- Near-side main member of a conveyor's 30° rise. It carries bed, guides and head.
- Datum: corner of the belt's underside at the foot of the rise; s uphill, n square to the belt. The belt fills n 0 to 3 and returns at n −120.
- Cross members, inside: M8 at s 200, 660, 1205, 1495, 2525 and 2850, each ±45, n −55.
- Guide posts, inside: M8 at s 250.2, 720.2, 1475.2, 1845.2, 2490.2 and 2945.2, n −19.
- Knee plate, outside: M10 at (52, −16) and (52, −74).
- Stand, outside: M10 at (1818, −57), (1890, −50) and (1952, −46).
- Side plate of the head, outside: shares the M8 bolts at s 2805, 2895 and 2945.2.
- Optional hopper: M8 at (105, −45) and (400, −45).
- The infeed plate ends on a vertical plane, 36 mm level distance past the datum.
- Load: 1,000 N spread over a 2.0 m span.
- Hosed down. 60 a year.

The rail is a long beam with many holes and no welds, so I laser cut it from 3 mm galvanised sheet and fold it once. No coating follows.

The web runs from n −92 to n 8. That 100 mm takes all the bolt rows and screens the belt's edge. Under the load the moment is 1,000 × 2,000 / 8 = 250 Nm; the web alone has 3 × 100² / 6 = 5,000 mm³, which gives 50 MPa.

A 25 mm flange turns inward along the foot and stiffens it, well above the returning belt. It stops 30 mm short of the upper end.

The lower end is cut upright, 1 mm off the infeed plate. The blank ends at s 2990 and so stays just under 3 m. Holes are 9 mm for M8 and 11 mm for M10, all clear of the bend.

The part in FreeCAD (millimetres):

```python
"""Rail near."""

from math import cos, radians, sqrt, tan
import FreeCAD as App
import Part
from FreeCAD import Vector

SHEET = 3
M8, M10 = 9, 11  # clearance holes
SLOPE = 30
INFEED_L = 300
RAIL_TOP, RAIL_BOTTOM, RAIL_FLANGE, RAIL_END, JOINT_X = 8, -92, 25, 2990, 336
MEMBERS, MEMBER_BOLTS, MEMBER_N = (200, 660, 1205, 1495, 2525, 2850), 90, -55
SPARE_BOLTS = [(105, -45), (400, -45)]
POSTS = (230, 700, 1455, 1825, 2470, 2925)
POST_N = -19
POST_BOLT_X = 27
HEAD_S = 1880
HEAD_BOLTS = [(-62, 35), (10, 42), (72, 46)]


def tan_(angle):
    return tan(radians(angle))


RAIL_BOLTS = [(52, -16), (52, -74)]
MEMBER_HOLES = [(s + way * MEMBER_BOLTS / 2, MEMBER_N) for s in MEMBERS for way in (-1, 1)]
POST_HOLES = [(s + POST_BOLT_X / cos(radians(SLOPE)) + POST_N * tan_(SLOPE), POST_N) for s in POSTS]

foot = RAIL_BOTTOM + 2 * SHEET
start = [(JOINT_X + 1 - INFEED_L) / cos(radians(SLOPE)) + n * tan_(SLOPE) for n in (foot, RAIL_TOP)]

outline = Part.makePolygon([
    Vector(start[0], foot, 0),
    Vector(RAIL_END, foot, 0),
    Vector(RAIL_END, RAIL_TOP, 0),
    Vector(start[1], RAIL_TOP, 0),
    Vector(start[0], foot, 0),
])
holes = [
    Part.makeCylinder(M8 / 2, SHEET, Vector(s, n, 0))
    for s, n in MEMBER_HOLES + POST_HOLES + SPARE_BOLTS
]
holes += [
    Part.makeCylinder(M10 / 2, SHEET, Vector(s, n, 0))
    for s, n in RAIL_BOLTS + [(HEAD_S + s, RAIL_BOTTOM + n) for s, n in HEAD_BOLTS]
]
web = Part.Face(outline).extrude(Vector(0, 0, SHEET)).cut(holes)

# the fold along the foot: inner radius SHEET, outer radius 2 * SHEET
inner, outer = SHEET / sqrt(2), 2 * SHEET / sqrt(2)
tip = SHEET - RAIL_FLANGE
x = start[1]
outer_top = Vector(x, foot, SHEET)
outer_low = Vector(x, RAIL_BOTTOM, -SHEET)
outer_tip = Vector(x, RAIL_BOTTOM, tip)
inner_tip = Vector(x, RAIL_BOTTOM + SHEET, tip)
inner_low = Vector(x, RAIL_BOTTOM + SHEET, -SHEET)
inner_top = Vector(x, foot, 0)
profile = Part.Wire([
    Part.Arc(outer_top, Vector(x, foot - outer, outer - SHEET), outer_low).toShape(),
    Part.LineSegment(outer_low, outer_tip).toShape(),
    Part.LineSegment(outer_tip, inner_tip).toShape(),
    Part.LineSegment(inner_tip, inner_low).toShape(),
    Part.Arc(inner_low, Vector(x, foot - inner, inner - SHEET), inner_top).toShape(),
    Part.LineSegment(inner_top, outer_top).toShape(),
])
flange = Part.Face(profile).extrude(Vector(RAIL_END - 30 - start[1], 0, 0))

result = web.fuse(flange)
Part.show(result)
```
